We need the foot of a coffee robot arm, 400 a year, standing under a kiosk counter where coffee drips. It takes 200 Nm of tipping and 200 Nm of twist. Heights count from its underside, which bolts to a frame with four M8 and two 5 mm pins, all on a 170 mm circle; an earth lead needs an M5 screw.

The arm's 100 mm spigot, 12 mm long, stands on a floor at 56 mm, with twelve M4 radial screws 6.5 mm above it and a 3 mm pin at 46.5 mm radius. A band 2 mm thick and 116 mm across, in two halves, hides these screws; each half is held by one M2.5 screw at their height, on opposite sides. The arm's housing turns 13 mm above the floor, and its seal's lip runs on the top of the rim round the spigot. A 3 mm counter plate of 117 mm bore, in two halves, rests at 53 mm; each half has two 4 mm pins, 6 mm long, at 84 mm radius, 25° either side of its middle. An M20 inlet faces sideways at 33 mm, its leads rising into the arm. A 132 mm sheet cover closes the bottom. Everything must drop through a 270 mm hole.

The base has to carry the arm, let leads turn upward inside it and hold up a loose plate. A cored sand casting in A356 gives that hollow, and the faces that matter are then machined.

The foot is Ø196 and 14 mm thick, with 12 mm left under the spot-faced bolt heads. Tipping over its edge at 200 Nm loads the worst bolt with only about 0.7 kN. From it a cone rises from Ø132 to Ø126 round a room about Ø108 wide, ending in the collar for the spigot.

A step at 53 mm carries the plate's inner edge. Four ribs, 10 mm wide, reach out to take its pins and help to bear the plate. A lug gives the inlet a flat face. The bottom cover sits in a 6 mm recess, so its screw heads stay clear of the frame. Rims that a hand meets are broken by 0.5 mm.

CAD program (CadQuery, mm):

```python
"""Base."""

import math
import cadquery as cq

SHOULDER_HEIGHT = 135
DRAW = 0.1  # a collar's countersinks lie so much lower than their threads, and draw the spigot onto the floor
LEAD = 0.5  # lead-in chamfer
EDGE_BREAK = 0.5  # on the cut edges of a casting that a hand meets
GAP = 0.6  # between faces that turn past each other
CLEAR = {2: 2.4, 2.5: 2.9, 3: 3.4, 4: 4.5, 5: 5.5, 6: 6.6, 8: 9}
COUNTERBORE = {2.5: 5, 3: 6, 4: 8, 5: 9.5, 6: 11, 8: 16}
COUNTERSINK = 2.24  # ISO 10642: head to thread
SUNK = 0.3  # a head lies so far under its face
DOWEL_D = 3
DOWEL_L = 10
PIN_SEAT = DOWEL_L / 2


def polar(r, angle):
    return r * math.cos(math.radians(angle)), r * math.sin(math.radians(angle))


class Large:
    """Base, shoulder and elbow."""
    rim_r, band_w, socket_d, throat_d, clock_r = 58, 13, 100, 84, 46.5
    radial_n, radial_m = 12, 4
    radial_z = band_w / 2  # above the socket's floor


BRANCH_Z = 66
BAND_T = 2
BAND_M = 2.5
BASE_H = SHOULDER_HEIGHT - BRANCH_Z - Large.band_w
FOOT_D, FOOT_T, FOOT_PCD, FOOT_PIN_D, BASE_ROOT_R, BASE_TOP_R, BASE_ROOM_R = 196, 14, 170, 5, 66, 63, 54
COVER_D = 132
COVER_RECESS = 6
COVER_PCD = 121
SPOTFACE = 2
COVER_SEAT_D = COVER_D + 1
INLET_Z = 33
INLET_Y = 67
INLET_W = 32
INLET_M = 20
PLATE_T = 3
PLATE_Z = BASE_H - PLATE_T
PLATE_SEAM = 45
RIB_ANGLES = (65, 115)
RIB_W = 10
RIB_DRAFT = 1.5
PLATE_PIN_R = 84
PLATE_PIN_L = 6
PLATE_PIN_HOLE = 4.3
EARTH_AT = (0, -85)
EARTH_FACE = 14


def circle_of(pcd, count, start=None):
    """Points of a bolt circle; they straddle the x axis unless a start angle is given."""
    return [polar(pcd / 2, (180 / count if start is None else start) + 360 * k / count) for k in range(count)]


def level(z):
    return cq.Workplane("XY", origin=(0, 0, z))


def radial(r, z, angle):
    """A place on a cylinder, its z pointing outward."""
    return cq.Workplane(cq.Plane(origin=(*polar(r, angle), z), xDir=(0, 0, -1), normal=(*polar(1, angle), 0)))


def radial_angles(m):
    return [(k + 0.5) * 360 / m.radial_n for k in range(m.radial_n)]


def turned(profile):
    """A half section (r, z), revolved about the z axis"""
    return cq.Workplane("XZ").polyline(profile).close().revolve(360, (0, 0, 0), (0, 1, 0))


def rims(part, *places):
    """The round edges of these radii and heights."""
    return part.edges("%CIRCLE").filter(
        lambda e: any(abs(e.radius() - r) < 1e-3 and abs(e.Center().z - z) < 1e-3 for r, z in places)
    )


def collar(m):
    """The socket that takes a spigot, standing on z = 0: radial screws all round, and two threads for the band that hides them"""
    bore, r, top = m.socket_d / 2, m.rim_r - BAND_T, m.band_w - GAP
    socket = turned([(bore, 0), (r, 0), (r, top), (bore + LEAD, top), (bore, top - LEAD)])
    sink_r = COUNTERSINK * m.radial_m / 2 + SUNK + DRAW + 1
    for a in radial_angles(m):
        socket = socket.copyWorkplane(radial(r + 1, m.radial_z - DRAW, a)).cskHole(CLEAR[m.radial_m], 2 * sink_r, 90, 10)
    for a in (90, 270):
        socket = socket.copyWorkplane(radial(r + 1, m.radial_z, a)).hole(BAND_M, 10)
    return socket


def plate_pin_angles():
    return [PLATE_SEAM + half + angle for half in (0, 180) for angle in RIB_ANGLES]


def base_body():
    """Foot, cone, the lug for the inlet, and four ribs, on which the counter plate lies"""
    body = turned([(0, 0), (FOOT_D / 2, 0), (FOOT_D / 2, FOOT_T), (BASE_ROOT_R, FOOT_T), (BASE_TOP_R, BASE_H), (0, BASE_H)])
    body = rims(body, (BASE_ROOT_R, FOOT_T)).fillet(3)

    lug = (
        level(FOOT_T - 1)
        .center(0, (INLET_Y + 3) / 2)
        .rect(INLET_W + 14, INLET_Y + 3)
        .extrude(INLET_Z + INLET_W / 2 - FOOT_T + 2, taper=2)
    )
    body = body.union(lug)

    rib_h = PLATE_Z - FOOT_T + 1
    rib_x = (BASE_TOP_R + PLATE_PIN_R - 2) / 2
    rib_l = 2 * (PLATE_PIN_R - rib_x) + RIB_W
    spread = 2 * rib_h * math.tan(math.radians(RIB_DRAFT))
    rib = (
        level(PLATE_Z)
        .center(rib_x, 0)
        .slot2D(rib_l, RIB_W)
        .workplane(offset=-rib_h)
        .slot2D(rib_l + spread, RIB_W + spread)
        .loft(ruled=True)
    )
    for angle in plate_pin_angles():
        body = body.union(rib.rotate((0, 0, 0), (0, 0, 1), angle))
    return body


def base_room():
    return turned([(0, -25), (BASE_ROOM_R, -25), (BASE_ROOM_R, COVER_RECESS + 2), (BASE_ROOM_R - 1, BASE_H - 16), (Large.throat_d / 2, BASE_H - 7),
                   (Large.throat_d / 2, BASE_H + 40), (0, BASE_H + 40)])


base = (
    base_body()
    .cut(base_room())
    .cut(level(0).circle(COVER_SEAT_D / 2).extrude(COVER_RECESS))
    .union(collar(Large).translate((0, 0, BASE_H)))
    .copyWorkplane(level(BASE_H))
    .pushPoints([(Large.clock_r, 0)])  # the dowel in the collar's floor, which lets the spigot in at one angle only
    .hole(DOWEL_D, PIN_SEAT)
    .cut(level(PLATE_Z).circle(FOOT_D / 2).circle(Large.rim_r).extrude(PLATE_T))
)
base = rims(base, (FOOT_D / 2, 0), (FOOT_D / 2, FOOT_T), (COVER_SEAT_D / 2, 0), (Large.rim_r, BASE_H)).chamfer(EDGE_BREAK)

base = (
    base.copyWorkplane(level(PLATE_Z))
    .pushPoints([polar(PLATE_PIN_R, angle) for angle in plate_pin_angles()])
    .hole(PLATE_PIN_HOLE, PLATE_PIN_L + 1)
    .copyWorkplane(level(FOOT_T))
    .pushPoints([EARTH_AT])
    .cboreHole(5, EARTH_FACE, SPOTFACE)
    .copyWorkplane(level(FOOT_T))
    .pushPoints(circle_of(FOOT_PCD, 4))
    .cboreHole(CLEAR[8], COUNTERBORE[8], SPOTFACE)
    .copyWorkplane(level(FOOT_T))
    .pushPoints(circle_of(FOOT_PCD, 2, 0))
    .hole(FOOT_PIN_D)
    .cut(level(COVER_RECESS).pushPoints(circle_of(COVER_PCD, 4)).circle(1.5).extrude(10))
    .copyWorkplane(radial(INLET_Y + 5, INLET_Z, 90))
    .cboreHole(INLET_M, INLET_W - 2, 5, 32)
)

result = base
```
